- Guards a laser scanner that stands out through the side wall of a robot's head.
- Datum: the scanner's axis on the wall's outer face; 0° is the way the scanner looks.
- Scanner: 72 mm across, standing 20 mm out of the wall. It must see out freely over 100°, from the wall up to 15 mm.
- Behind the 3 mm wall lies the scanner's 3 mm flange. Three M4 x 12 screws pass both from inside, at 90°, 180° and 270° on an 88 mm circle.
- No screw heads outside.
- Sun, rain, and brushes with branches or passers-by. The scanner itself is sealed.
- 240 a year, for both flanks.

The screws come from inside, so the pod carries the threads: three 10 mm deep holes for M4 inserts. Tightened, it clamps the head's wall against the scanner's flange, and one set of screws holds both.

A round cap 104 mm across and 24 mm high leaves 1 mm of air round the scanner and above it. Between the 74 mm hollow and the outside there are 15 mm of wall, enough for the inserts with at least 4 mm on each side. The foot flares to 114 mm.

The window spans 110° and is 17 mm high, a little more than the scanner asks. Above it a 7 mm thick brow joins the two sides. The three screws leave that side free.

ASA stands sun and rain. The pod is printed on its flat face and painted, and being symmetrical about the window's middle it serves both flanks.

CAD program (build123d, mm):

```python
"""Side pod. The round cover over a drop scanner; its window looks along +x."""

import math
from build123d import *

def sin(degrees):
    return math.sin(math.radians(degrees))


def cos(degrees):
    return math.cos(math.radians(degrees))


UP = (Align.CENTER, Align.CENTER, Align.MIN)
WALL = 3
POD_D = 104
POD_H = 24
POD_PCD = 88
SCANNER_D = 72
POD_BLEND = 5


def outline(*corners):
    """A flat polygon; a corner (x, y, r) is rounded."""
    with BuildSketch() as sketch:
        Polygon(*[corner[:2] for corner in corners], align=None)
        for x, y, r in (corner for corner in corners if len(corner) == 3):
            fillet(sketch.vertices().sort_by_distance((x, y, 0))[0], r)
    face = sketch.face()
    return Sketch([face if face.normal_at().Z > 0 else -face])


def turned(*corners):
    """A solid of revolution about z, from the corners (radius, z) of its section."""
    with BuildPart() as solid:
        with BuildSketch(Plane.XZ):
            add(outline(*corners))
        revolve(axis=Axis.Z)
    return solid.part


def ring(pcd, count, start=0):
    return [(pcd / 2 * cos(start + 360 * k / count), pcd / 2 * sin(start + 360 * k / count)) for k in range(count)]


POD_SCREWS = ring(POD_PCD, 4, 90)[:3]

with BuildPart() as pod:
    rim, foot = POD_D / 2, POD_D / 2 + POD_BLEND
    add(turned((0, 0), (foot, 0), (foot, 0.6), (rim, POD_BLEND, 8), (rim, POD_H, 12), (0, POD_H)))
    Cylinder(SCANNER_D / 2 + 1, POD_H - WALL, align=UP, mode=Mode.SUBTRACT)
    with BuildSketch():
        add(outline((0, 0), (100 * cos(55), -100 * sin(55)), (100, 0), (100 * cos(55), 100 * sin(55))))
    extrude(amount=POD_H - 7, mode=Mode.SUBTRACT)
    with Locations(*POD_SCREWS):
        Cylinder(2.5, 10, align=UP, mode=Mode.SUBTRACT)  # M4 inserts

result = pod.part
```
